A crane's outer arm needs a second member under its main tube, near the elbow, where bending is greatest.

Take x = 0 at the elbow's axis and z = 0 at the main tube's underside. That tube is 60 mm wide, 100 high and 5 thick, and runs out past x = 1,150. The load is 6.0 kN at x = 1,325, lifted up to 50 times an hour. Keep bending stress under about 70 MPa everywhere.

At the root your part is welded to a vertical round housing, 168 mm across. The housing has a wider flange whose top is at z = -110, and the part must stay above it. At each end of the arm's swing a 50 mm buffer presses on its side with 10 kN, at x = 138, z = -80; the buffers are set for side faces 30 mm from the centre plane. A plate closes the outer end. Painted steelwork, indoors; we build 150 a year.

Stock S355 tube, 100 x 60 x 5 mm, does this with saw cuts and a cope. Its 60 mm width puts the sides where the buffers meet them, and its 100 mm height stays 10 mm above the housing's flange.

At the housing the pair sees 6.0 kN x 1.24 m = 7.5 kN m. Two tubes welded together have a section modulus of about 108 cm³, so the stress is 69 MPa. The main tube alone, with 36 cm³, would see about 210 MPa.

The part can stop where the main tube copes alone. Its upper edge ends at x = 965, where 2.2 kN m gives 60 MPa. A 58° mitre brings the lower edge back to 805, so the stiffness fades out gradually.

The root is coped to the 168 mm housing. Its webs and lower flange are bevelled 4 mm for the weld. A 6 mm vent lets air out while the tube is welded shut.

The part in FreeCAD (millimetres):

```python
"""Lower beam. The elbow's axis is at x = 0 and the beam runs out toward -x; z = 0 is its mid-height, 50 below the main tube's underside."""

import math
import FreeCAD as App
import Part
from FreeCAD import Vector

HUB_D = 168
TUBE_WALL, VENT_D = 5, 6
BEAM = 100
BEAM_W = 60
BEAM_ROOT = round(math.sqrt((HUB_D / 2) ** 2 - (BEAM_W / 2 - TUBE_WALL) ** 2), 1)
LOWER_END = 885
LOWER_MITRE = 58
ROOT_BEVEL = 4  # the beams' outer walls are bevelled at the housing; filled, and capped by an 8 mm fillet, the flange's weld has a throat of 8.5 and 37 MPa
BEAM_VENT = -150


def rounded_bar(wide, high, radius, start, end):
    """A solid bar along x, with its long edges rounded."""
    bar = Part.makeBox(end - start, wide, high, Vector(start, -wide / 2, -high / 2))
    return bar.makeFillet(radius, [e for e in bar.Edges if e.BoundBox.XLength > 1])


def box_tube(wide, high, wall, start, end, start_mitre=0):
    """A hollow section along x; a mitre moves the upper edge of its cut toward +x."""
    first, last = start - 2 * high, end + 2 * high
    tube = rounded_bar(wide, high, 2 * wall, first, last).cut(
        rounded_bar(wide - 2 * wall, high - 2 * wall, wall, first, last))
    shift = high * math.tan(math.radians(start_mitre))
    side_view = Part.makePolygon([
        Vector(start - shift, -wide, -high),
        Vector(end, -wide, -high),
        Vector(end, -wide, high),
        Vector(start + shift, -wide, high),
        Vector(start - shift, -wide, -high),
    ])
    return tube.common(Part.Face(side_view).extrude(Vector(0, 2 * wide, 0)))


def beam_tube(end, mitre, side):
    """Coped to the elbow housing, and bevelled there on both webs and on the outer flange, which lies toward the side (1 or -1)."""
    beam = box_tube(BEAM_W, BEAM, TUBE_WALL, -end, -BEAM_ROOT, side * mitre)
    flange, web = side * BEAM / 2, BEAM_W / 2
    outward = Vector(0, 0, side)
    hub = Part.makeCylinder(HUB_D / 2, BEAM - ROOT_BEVEL, Vector(0, 0, -flange), outward)
    bevel = Part.makeCone(HUB_D / 2, HUB_D / 2 + ROOT_BEVEL, ROOT_BEVEL, Vector(0, 0, flange - side * ROOT_BEVEL), outward)
    beam = beam.cut(hub.fuse(bevel))
    for s in (-1, 1):
        corner = Part.makePolygon([
            Vector(-BEAM_ROOT, s * (web - ROOT_BEVEL), -BEAM / 2),
            Vector(-BEAM_ROOT, s * web, -BEAM / 2),
            Vector(-BEAM_ROOT - ROOT_BEVEL, s * web, -BEAM / 2),
            Vector(-BEAM_ROOT, s * (web - ROOT_BEVEL), -BEAM / 2),
        ])
        beam = beam.cut(Part.Face(corner).extrude(Vector(0, 0, BEAM)))
    return beam


tube = beam_tube(LOWER_END, LOWER_MITRE, -1)
x = BEAM_VENT
y = BEAM_W / 2

vent = Part.makeCylinder(VENT_D / 2, TUBE_WALL, Vector(x, y, 0), Vector(0, -1, 0))  # lets the air out while it is welded

result = tube.cut(vent).removeSplitter()
Part.show(result)
```
